A toy's wheel must slip when a child forces it, so that the gears behind it survive. This gear drives the wheel and is one half of that clutch.

- It sits on the wheel's sleeve, 3.6 mm in diameter, and is free to turn there.
- One face meets the wheel, which is of acetal. Six V ridges stand there, evenly spaced, 1.4 mm wide at the foot and 0.45 mm high, from 2.5 to 3.8 mm radius.
- A coil spring, 5.2 mm outside, presses on the other face with 3 N. There are 3 mm between the wheel's face and the spring.
- The driving gear has 20 teeth of module 0.5, 3 mm wide, 10 mm away. The ratio is 1 to 1.
- It drives at up to 4 mN m without slipping, and slips at about 10 mN m either way.
- 115 rpm, greased, 200,000 a year.

The ratio and the axle distance give 20 teeth of module 0.5, and the spring's place gives a width of 3 mm. What remains is the clutch face.

Six V grooves match the ridges, 0.03 mm larger, so the flat faces meet and each ridge has 0.03 mm of play to either side before a flank bears. Both flanks slope at 33 degrees, and it slips alike both ways: 3 N x 3.15 mm x tan(33 + 13 degrees) is about 10 mN m. The grooves run on past the ridges, from the bore to 3.95 mm radius, so no ridge can ride on a groove's end. They stop 0.4 mm short of the tooth roots. In a slip the gear lifts 0.45 mm and still has 2.5 mm of tooth in mesh.

Nylon is chosen because it rubs on acetal, and unlike plastics wear each other less. The gear is moulded, with the gate on the plain face at 3.6 mm radius, clear of the spring. The bore of 3.8 mm leaves 0.2 mm on the sleeve.

The part in build123d (millimetres):

```python
"""Wheel gear."""

import functools
import math
from build123d import *

RUN = 0.2  # play of a running fit, on the diameter
SLEEVE_D = 3.6
RIDGE_N, RIDGE_W, RIDGE_H, RIDGE_FROM, RIDGE_TO = 6, 1.4, 0.45, 2.5, 3.8
MODULE, BACKLASH, GEAR_W = 0.5, 0.12, 3
LEG_GEAR_N = 20
UP = (0, 0, 1)
CUT = Mode.SUBTRACT


def tan(degrees):
    return math.tan(math.radians(degrees))


def polar(radius, degrees):
    return radius * math.cos(math.radians(degrees)), radius * math.sin(math.radians(degrees))


@functools.cache
def gear_outline(teeth):
    """Involute teeth of 20 degrees; the first points along +x."""
    pitch = MODULE * teeth / 2
    base, tip, root = polar(pitch, 20)[0], pitch + MODULE, pitch - 1.25 * MODULE

    def half_angle(r):
        pressure = math.acos(min(base / r, 1))
        return math.degrees((math.pi * MODULE - BACKLASH) / (4 * pitch) + tan(20) - math.radians(20) - math.tan(pressure) + pressure)
    radii, step = (max(base, root), pitch, tip), 360 / teeth
    with BuildSketch() as outline:
        with BuildLine():
            for k in range(teeth):
                rise, fall = ([polar(r, k * step + side * half_angle(r)) for r in radii] for side in (-1, 1))
                foot = [polar(root, k * step + angle) for angle in (-half_angle(root), half_angle(root), step - half_angle(root))]
                if root < base:
                    Line(foot[0], rise[0])
                    Line(fall[0], foot[1])
                ThreePointArc(*rise)
                Line(rise[2], fall[2])
                ThreePointArc(*fall)
                Line(foot[1], foot[2])
        make_face()
    return outline.sketch


def teeth(count, start, end):
    extrude(Plane.XY.offset(start) * gear_outline(count), end - start, dir=UP)


def clutch_ridges(grow, mode):
    """V ridges that point down from z = 0, or with grow the grooves that they lie in."""
    with BuildSketch() as ridge:
        Polygon((-RIDGE_W / 2 - grow, 0), (0, -RIDGE_H - grow), (RIDGE_W / 2 + grow, 0), align=None)
    start, end = (SLEEVE_D / 2 - 0.2, RIDGE_TO + 0.15) if grow else (RIDGE_FROM, RIDGE_TO)
    for k in range(RIDGE_N):
        turn = 360 * k / RIDGE_N
        plane = Plane((*polar(start, turn), 0), x_dir=(*polar(1, turn + 90), 0), z_dir=(*polar(1, turn), 0))
        extrude(plane * ridge.sketch, end - start, dir=plane.z_dir, mode=mode)


with BuildPart() as gear:
    teeth(LEG_GEAR_N, -GEAR_W, 0)
    clutch_ridges(0.03, CUT)
    Hole((SLEEVE_D + RUN) / 2)

result = gear.part
```
